The bell-shaped skirt of a robot is made of two ABS halves, 2.8 mm thick, that butt together down the front with a 0.15 mm gap. The seam is filled and painted, and must not open or step when someone knocks it. This part backs the middle of that seam from inside.

- Covers heights from 300 to 640 mm; similar backing adjoins above and below.
- Outside radius of the skirt: 254 mm at height 312, 240 at 412, 223 at 512 and 198 at 640, in a smooth curve.
- Load: a knee or hand, taken as 50 N at the seam.
- At least 30 mm is free behind the wall.
- One per robot, 120 a year.

Butted edges offer only 2.8 mm of glue, so the strip has to carry the joint. It is 36 mm wide, which laps 18 mm onto each half over the full length, about 6,000 mm² of bond a side.

The surface curves both ways. A flat strip that wide would touch at its edges and stand off by 18² / (2 × 220) = 0.7 mm along the seam, too much for a thin glue line, and it would not follow the bell shape upward either. So the outer face copies the skirt's inside, set back by 0.15 mm for methacrylate paste.

Sintered PA12 gives that shape without a tool, which suits 120 a year, and it is built lying down. The 5 mm thickness is nearly twice the wall's, so the seam becomes the stiffest line of the skirt, not the weakest. Each end stops half a millimetre short of its limit, so that neighbouring strips never hold each other off the wall.

The part in build123d (millimetres):

```python
"""Seam strip."""

from functools import cache
from build123d import *

CUT = Mode.SUBTRACT
BOND = 0.15  # glue line
SKIRT_WALL = 2.8
SKIRT_ROWS = [(232, 10), (249, 30), (260, 54), (266, 98), (266, 160), (263, 225), (254, 312), (240, 412), (223, 512), (198, 640), (177, 720), (153, 788), (131, 842), (109, 892), (102, 907)]  # radius, height
SEAM_STRIP, SEAM_STRIP_Z = (36, 5), (42, 300, 640, 882)  # three lengths back the front seam from hem to waist


def block(x, y, z, mode=Mode.ADD):
    with Locations([(sum(x) / 2, sum(y) / 2, sum(z) / 2)]):
        Box(*(abs(b - a) for a, b in (x, y, z)), mode=mode)


@cache
def skirt_line(inset=0):
    """The skirt's side as a curve in the XY plane: radius along x, height along y."""
    outside = Edge.make_spline([Vector(r, z) for r, z in SKIRT_ROWS])
    return Edge.make_spline([outside.position_at(k / 48) + Vector(0, 0, 1).cross(outside.tangent_at(k / 48)) * inset for k in range(49)])


@cache
def skirt_body(inset=0):
    line = skirt_line(inset)
    side = Wire([line, *Wire.make_polygon([line @ 1, (0, (line @ 1).Y), (0, (line @ 0).Y), line @ 0], close=False).edges()])
    return Solid.revolve(Plane.YZ * Face(side), 360, Axis.Z)


def lining(thickness=0):
    """Trims the part being built to the skirt's inside, and to that thickness if one is given."""
    add(skirt_body(SKIRT_WALL + BOND), mode=Mode.INTERSECT)
    if thickness:
        add(skirt_body(SKIRT_WALL + BOND + thickness), mode=CUT)


k = 1

width, t = SEAM_STRIP
with BuildPart() as strip:
    block((-280, -90), (-width / 2, width / 2), (SEAM_STRIP_Z[k] + 0.5, SEAM_STRIP_Z[k + 1] - 0.5))
    lining(t)

result = strip.part
```
